An air valve of 1.1 kg has to be carried beside a junction box on top of a robot's elbow. The shelf there has four M4 threads in an 85 mm square; take one corner thread as datum, with the others at +x and +y. The shelf ends at x = -17. The box stands on it from x = -8 to 142 and y = 101 to 201. The valve, 66 x 90 mm, belongs at (-75, 111), beyond the shelf's edge, and has four M5 threads in its underside at ±20 and ±30 from its centre. Out there the top of the elbow's hood is 9 mm below the shelf's top face. The elbow moves fast, and 800 sets are built a year.

The valve can only be screwed from below, and beyond the shelf's edge its screw heads, 5 mm high, clear the hood by at least 4 mm. A key has no room there, so the valve is screwed to its plate first. So a flat plate carries it out there, L-shaped to pass round the junction box. One leg lies on the shelf with the four M4 holes; the other holds the valve.

The plate is 4 mm 5052-H32. At the shelf's edge the leg is 115 mm wide. The valve's 10.8 N acts 58 mm further out and 69 mm to the side of the leg's middle, and the outer leg's own 2.7 N acts at 56 and 58 mm. That makes 0.78 N m of bending and 0.9 N m of twist: 2.5 MPa, with 1.5 MPa of shear, or about 3.6 MPa together at rest. The sheet yields at 160 MPa or more, over 40 times that, so the elbow's accelerations are no concern.

There are no bends, so laser cutting makes the whole piece in one pass, including six spare 6.6 mm holes in the outer leg. Two of them, at x = -115 and -85, are at y = 59, where an M6 head, 10 mm across, clears the valve by 2 mm. At y = 65 the one at x = -85 would run 2.3 mm under the valve and could take no screw. Tumbling and anodising finish it.

The model, in CadQuery:

```python
"""Valve plate, with its underside on z = 0. The datum thread of the brief is at x = -40, y = -110 here."""

import cadquery as cq


def grid(us, vs):
    return [(u, v) for u in us for v in vs]


CLEARANCE_D = {4: 4.5, 5: 5.5, 6: 6.6}  # ISO 273

SHELF_T = 4
SHELF_SIDE = 106
VALVE_PLATE_BOLTS = grid((-40, 45), (-110, -25))
VALVE_PLACE = (-115, 1)
VALVE_BOLTS = [(VALVE_PLACE[0] + u, VALVE_PLACE[1] + v) for u, v in grid((-20, 20), (-30, 30))]
SHELF_BOLTS = grid((-155, -125), (-95, -51, 95))  # at y = -51 an M6 head clears the valve by 2

outline = [(60, -125), (60, -10), (-58, -10), (-58, SHELF_SIDE), (-168, SHELF_SIDE), (-168, -125)]

result = (
    cq.Workplane("XY")
    .polyline(outline)
    .close()
    .extrude(SHELF_T)
    .edges("|Z")
    .fillet(4)
    .faces(">Z")
    .workplane(origin=(0, 0, 0))
    .pushPoints(VALVE_PLATE_BOLTS)
    .hole(CLEARANCE_D[4])
    .pushPoints(VALVE_BOLTS)
    .hole(CLEARANCE_D[5])
    .pushPoints(SHELF_BOLTS)
    .hole(CLEARANCE_D[6])
)
```
